A small aircraft's wheel turns on a plain M2 steel screw, and its soft tyre needs a core that can be put in after the tyre is moulded. The tyre's bore is 15 mm across and 7 long, and opens at each side into a recess of 16.6 mm; nut and lock nut leave 9 mm for the core plus 0.3 of end play. The core is to be made of two equal pieces that meet at the wheel's middle plane, 18,000 pieces a year; a landing loads the wheel with 60 N, and it rolls only a few metres per flight.

Two equal halves come from one mould and enter the tyre from both sides, so neither flange has to be forced through the bore.

Nylon runs on a steel screw without grease or a bearing. At 60 N the pressure is 60 / (2 x 9) = 3.3 MPa, which is low for a wheel that rolls so little. The bore is 2.2 mm.

Each half is 4.5 mm long. Its barrel, 14.9 mm across, leaves a thin gap for glue in the tyre's 15 mm bore. The flange, 16.5 mm across and 1 mm thick, fills the tyre's recess and keeps the tyre from walking off sideways.

Eight round pockets of 2.7 mm open on the outer face and stop 1 mm short of the joint. They save weight and keep the moulding from having one thick, slow-cooling lump. All the pins stand in one mould half, and the sprue is on the face that the joint hides.

The part in build123d (millimetres):

```python
"""Hub half."""

import math
from build123d import *

DRAFT = 0.7
CLEAR = 2.2
HUB_FACE = 16.5
HUB_BARREL = 15
HUB_W = 9


def cone(start, end, d, draft=DRAFT):
    """A round body of diameter d at start, which widens toward end."""
    run = Vector(end) - Vector(start)
    plane, wider = Plane(start, z_dir=run), run.length * math.tan(math.radians(draft))
    return Solid.make_cone(d / 2, d / 2 + wider, run.length, plane) if draft else Solid.make_cylinder(d / 2, run.length, plane)


def post(x, y, z0, z1, d, draft=DRAFT):
    return cone((x, y, z0), (x, y, z1), d, draft)


with BuildPart() as hub:
    add([post(0, 0, 0, HUB_W / 2 - 1, HUB_BARREL - 0.14), post(0, 0, HUB_W / 2 - 1, HUB_W / 2, HUB_FACE, 0)])
    for spot in PolarLocations(5.1, 8).local_locations:
        add(post(spot.position.X, spot.position.Y, 1, HUB_W / 2, 2.7), mode=Mode.SUBTRACT)
    Hole(CLEAR / 2)

result = hub.part
```
